A robot's dust bin has a hole in its side, 19 mm wide and 12 mm high, through which a base station sucks it empty. During cleaning the hole must stay shut, when the robot's own fan holds the inside of the bin up to 10 kPa below the outside.

The datum is the middle of the port that faces the hole in the next wall, 24 mm wide and 18 mm high. The hole spans −6.7 to 5.3 mm in height and is centred in width. The walls are 2.2 mm apart, with a foam gasket round the port, and whatever closes the hole must swing out through the port. It meets dust, hair and some damp, and opens about once a day. 30,000 a year.

The pressure already acts the right way: the fan pulls a cover against the hole, and the station pulls it off. A hinge or return spring would only collect hair, so I use one piece of flat rubber, die cut from NBR sheet.

It is 22.6 x 16.6 mm, which leaves 0.7 mm to the port on every side as it swings through. It overlaps the hole by 1.8 mm at the sides and 1.6 mm below. Above the hole there is 3 mm, the strip that is glued to the bin; the rubber bends just under it.

At 1.5 mm thick it fits the 2.2 mm between the walls. The fan presses it shut with 19 x 12 x 0.01 = 2.3 N. By estimate it then sags about 1 mm into the hole, too little to pull its edges in. How readily the station opens it is to be tested.

The model, in build123d:

```python
"""Emptying flap. Glued along its top edge. The fan sucks it shut; the station's suction bends it out into the port.
Its origin is on the bin's wall, opposite the middle of the port; x is its width, y is up, and z points out toward the port."""

from build123d import *

PORT_W = 24
GASKET_W = 3
EMPTYING_DUCT_H = 24


def outline(*corners):
    """A sketch through corners (x, y), or (x, y, radius) where they are rounded."""
    points = [Vector(c[0], c[1]) for c in corners]
    face = Face(Wire.make_polygon(points))
    if face.normal_at().Z < 0:
        face = Face(Wire.make_polygon(points[::-1]))
    for radius in {c[2] for c in corners if len(c) > 2 and c[2]}:
        spots = [p for p, c in zip(points, corners) if c[2:] == (radius,)]
        face = face.fillet_2d(radius, [v for v in face.vertices() if any((v.center() - p).length < 1e-6 for p in spots)])
    return face


def rect(x0, x1, y0, y1, r=0, grow=0):
    x0, x1, y0, y1 = min(x0, x1) - grow, max(x0, x1) + grow, min(y0, y1) - grow, max(y0, y1) + grow
    return outline((x0, y0, r), (x1, y0, r), (x1, y1, r), (x0, y1, r))


def port(duct_h, grow=0):
    """The port in the next wall, as (x, y) about its middle."""
    return rect(-PORT_W / 2, PORT_W / 2, GASKET_W - duct_h / 2, duct_h / 2 - GASKET_W, 2 + grow, grow)


with BuildPart() as flap:
    extrude(port(EMPTYING_DUCT_H, -0.7), amount=1.5, dir=(0, 0, 1))

result = flap.part
```
